A tile cutter's fence has to swing 30 degrees each way on the frame. Design the carrier between them; 4,000 a year. Datum: the pivot on the frame's top face, x pointing toward the tile.

- Frame: 2 mm sheet, 196 mm wide, with a reamed 12 mm pivot hole. An end support stands at x -160.
- A 6 mm wide ridge overhangs the pivot, 14 mm up at x 0 and 10 mm up at x 7.5.
- The hollow fence bar rests 14 mm up, from x -85 to -46, on M6 screws at (-67, ±83).
- An M6 carriage bolt, its head under the frame's sheet, rises at (-67, 10) through a 6.8 mm wide arc slot in the frame and a 14 mm hole in the bar, whose top is at 28.5. A wing nut on it must lock the swing without crushing the bar.
- An M8 x 16 ball plunger sits at (-91, -50).
- A corner locator is screwed on at (-39.5, 0).
- Angles are read in 5 degree steps at a radial slit in the frame, from 101 to 137 mm from the pivot and 13 degrees off the centreline, on the +y side.

So many bosses at different heights call for a casting: A380, pressure die cast, 14 mm high, with a 3 mm top and ribs, 3.5 mm outer walls and pockets cored from below. Powder coat finishes it, with the spigot and threads masked: some 0.07 mm a side would jam the spigot in its hole.

In plan it widens from a small nose at the pivot to the frame's full 196 mm, which spreads the bar's two screws. The nose is only 6.5 mm high and passes under the ridge. A spigot turned to 11.95 mm runs in the frame's hole and ends 0.5 mm below the sheet, so a screw and washer hold the plate down yet let it turn.

The clamp bolt passes up a 13 mm boss that ends 0.3 mm above the bar's top. The wing nut presses on the boss, not on the hollow bar, and a square recess below keeps the bolt from turning.

The angle marks are cast into the back edge, 98 mm from the pivot, with a longer one every 15 degrees.

CAD program (FreeCAD, mm):

```python
"""Swivel plate. x and y start at the pivot; the frame's top face is at z = 48."""

import FreeCAD as App
import Part
from FreeCAD import Vector
import math

DRAFT, CORE_DRAFT, FLOOR_R = 1.5, 3, 0.6
SHEET = 2
BASE_W = 196
BASE_TOP = 48
UNDER = BASE_TOP - SHEET
FENCE_SWING = 30
FENCE_SEAT = 62
DECK_Z = 76.5
DECK_X = -67
FENCE_SCREW_Y = 83
CLAMP_Y = 10
CLAMP_BOSS = 13
SWIVEL_D = 12
SWIVEL_END = UNDER - 0.5
CLAMP_ANGLE = math.degrees(math.atan2(CLAMP_Y, DECK_X))
SWIVEL_BACK, SWIVEL_PLAY, SWIVEL_NOSE = -98, 0.05, 6.5
DETENT = (-91, -50)
INDEX_ANGLE = 13
ANGLE_STEP = 5
LOCATOR_SCREW_X = -39.5
PAD_R = 7
UP = Vector(0, 0, 1)


def outline(points, radius=0, pads=()):
    """A polygon with round corners; a third number gives a corner its own radius.

    The points run counterclockwise. Each corner becomes a centre and a radius,
    negative where the outline turns inward. A pad replaces the corner it covers.
    """
    rounds = []
    for i, p in enumerate(points):
        x, y, r = (*p, radius)[:3]
        corner = Vector(x, y, 0)
        before = points[i - 1]
        after = points[(i + 1) % len(points)]
        u = (corner - Vector(before[0], before[1], 0)).normalize()
        v = (Vector(after[0], after[1], 0) - corner).normalize()
        covering = [pad for pad in pads if corner.distanceToPoint(pad) < PAD_R]
        if covering:
            pad = covering[0]
            centres = []
            for along, sign in ((u, -1), (v, 1)):
                inward = UP.cross(along)
                offset = r - (pad - corner).dot(inward)
                reach = math.sqrt((PAD_R + r) ** 2 - offset ** 2)
                centres.append(pad + inward * offset + along * (sign * reach))
            rounds += [(centres[0], r), (pad, -PAD_R), (centres[1], r)]
        else:
            if u.cross(v).z < 0:
                r = -r
            rounds.append((corner + (UP.cross(u) + UP.cross(v)) * (r / (1 + u.dot(v))), r))
    return rounds


def drafted(z, rounds, height, angle):
    """A solid that stands on an outline, with walls that lean inward."""
    inset = height * math.tan(math.radians(angle))

    # outward directions of the straight sides
    directions = []
    for (centre, r), (following, s) in zip(rounds, rounds[1:] + rounds[:1]):
        line = following - centre
        directions.append(math.atan2(line.y, line.x) - math.acos(round((r - s) / line.Length, 12)))

    def point(corner, direction, level):
        centre, r = corner
        r -= level * inset
        return centre + Vector(r * math.cos(direction), r * math.sin(direction), z + level * height)

    bottom, top, walls = [], [], []
    for i, corner in enumerate(rounds):
        centre, r = corner
        start, end = directions[i - 1], directions[i]
        turn = (end - start) % (2 * math.pi) - (2 * math.pi if r < 0 else 0)
        for level, edges in enumerate((bottom, top)):
            arc = [point(corner, start + turn * t, level) for t in (0, 0.5, 1)]
            edges.append(Part.Arc(*arc).toShape())
        slope = Part.makeLine(point(corner, start, 0), point(corner, start, 1))
        walls.append(slope.revolve(centre, Vector(0, 0, math.copysign(1, turn)), abs(math.degrees(turn))))

        following = rounds[(i + 1) % len(rounds)]
        a, b = point(corner, end, 0), point(following, end, 0)
        c, d = point(following, end, 1), point(corner, end, 1)
        if a.distanceToPoint(b) > 1e-6:
            bottom.append(Part.makeLine(a, b))
            top.append(Part.makeLine(d, c))
            walls.append(Part.Face(Part.makePolygon([a, b, c, d, a])))

    shell = Part.Shell(walls + [Part.Face(Part.Wire(bottom)), Part.Face(Part.Wire(top))])
    if shell.Volume < 0:
        shell.reverse()
    return Part.Solid(shell)


def block(base, length, width, height, taper, turn=0):
    """A drafted block, centred on its base; a negative height goes down."""
    inset = abs(height) * math.tan(math.radians(taper))
    x, y = length / 2, width / 2
    wedge = Part.makeWedge(-x, 0, -y, inset - y, inset - x, x, abs(height), y, y - inset, x - inset)
    tilt = App.Rotation(Vector(1, 0, 0), math.copysign(90, height))
    wedge.Placement = App.Placement(base, App.Rotation(UP, turn) * tilt)
    return wedge


def hollow(z, rounds, depth):
    """A cored pocket, with a radius round its floor."""
    core = drafted(z, rounds, depth, CORE_DRAFT)
    return core.makeFillet(FLOOR_R, [e for e in core.Edges if e.BoundBox.ZMin > z + depth - 0.01])


def whole(half):
    """Half an outline and its mirror image."""
    return half + [(p[0], -p[1], *p[2:]) for p in reversed(half)]


SWIVEL_WALL = 3
SWIVEL_HOLES = [(6, [(DECK_X, -FENCE_SCREW_Y), (DECK_X, FENCE_SCREW_Y), (0, 0)]),
                (8, [DETENT]),
                (6.4, [(DECK_X, CLAMP_Y)]),
                (4, [(LOCATOR_SCREW_X, 0)])]

high = FENCE_SEAT - BASE_TOP
swivel = drafted(
    BASE_TOP,
    outline(whole([(7.5, 7, 6), (-5, 12, 10), (-57, BASE_W / 2), (SWIVEL_BACK, BASE_W / 2)]), 3),
    high,
    DRAFT,
)

# the nose lies under the ridge
swivel = swivel.cut(block(Vector(1.5, 0, FENCE_SEAT + 1), 37, 100, SWIVEL_NOSE - high - 1, CORE_DRAFT))
swivel = swivel.cut(hollow(BASE_TOP, outline(whole([(-8, 9), (-16.5, 23)]), 1.5), SWIVEL_NOSE - SWIVEL_WALL))

# angle scale, with a long tick at each 15 degrees
for angle in range(-FENCE_SWING, FENCE_SWING + 1, ANGLE_STEP):
    y = -SWIVEL_BACK * math.tan(math.radians(INDEX_ANGLE + angle))
    length = 5 if angle % 15 else 10
    swivel = swivel.cut(block(Vector(SWIVEL_BACK + (length - 1) / 2, y, FENCE_SEAT), length + 1, 1.6, -0.6, 20))

bosses = [(DECK_X, y) for y in (-FENCE_SCREW_Y, CLAMP_Y, FENCE_SCREW_Y)]
pads = [Vector(x, y, 0) for x, y in [DETENT, *bosses]]
back, side = SWIVEL_BACK + 3.5, BASE_W / 2 - 3.5
rib = SWIVEL_WALL / 2


def front(y):
    """Where the pockets end towards the nose."""
    return -20.5 - max(0, abs(y) - 30.5) * (59 - 20.5) / (side - 30.5)


# ribs through the bosses part the pockets
limits = [-side] + [y + s for _, y in bosses for s in (-rib, rib)] + [side]
for y1, y2 in zip(limits[::2], limits[1::2]):
    near = [(front(y), y) for y in (y1, -30.5, 30.5, y2) if y1 <= y <= y2]
    near += [(DECK_X + rib, y2), (DECK_X + rib, y1)]
    far = [(DECK_X - rib, y1), (DECK_X - rib, y2), (back, y2)]
    if y1 < DETENT[1] < y2:
        far.append((back, DETENT[1]))
    far.append((back, y1))
    for points in (near, far):
        swivel = swivel.cut(hollow(BASE_TOP, outline(points, 1.5, pads), high - SWIVEL_WALL))

# turns in the base
swivel = swivel.fuse(
    Part.makeCylinder((SWIVEL_D - SWIVEL_PLAY) / 2, BASE_TOP - SWIVEL_END, Vector(0, 0, SWIVEL_END))
)
boss_h = DECK_Z + 0.3 - FENCE_SEAT
swivel = swivel.fuse(
    Part.makeCone(
        CLAMP_BOSS / 2,
        CLAMP_BOSS / 2 - boss_h * math.tan(math.radians(DRAFT)),
        boss_h,
        Vector(DECK_X, CLAMP_Y, FENCE_SEAT),
    )
)

# keys the square neck of the DIN 603 bolt
swivel = swivel.cut(block(Vector(DECK_X, CLAMP_Y, BASE_TOP), 6.8, 6.8, 3, 2, CLAMP_ANGLE))

for d, points in SWIVEL_HOLES:
    for x, y in points:
        swivel = swivel.cut(Part.makeCylinder(d / 2, DECK_Z - SWIVEL_END + 3, Vector(x, y, SWIVEL_END - 1)))

result = swivel.removeSplitter()
Part.show(result)
```
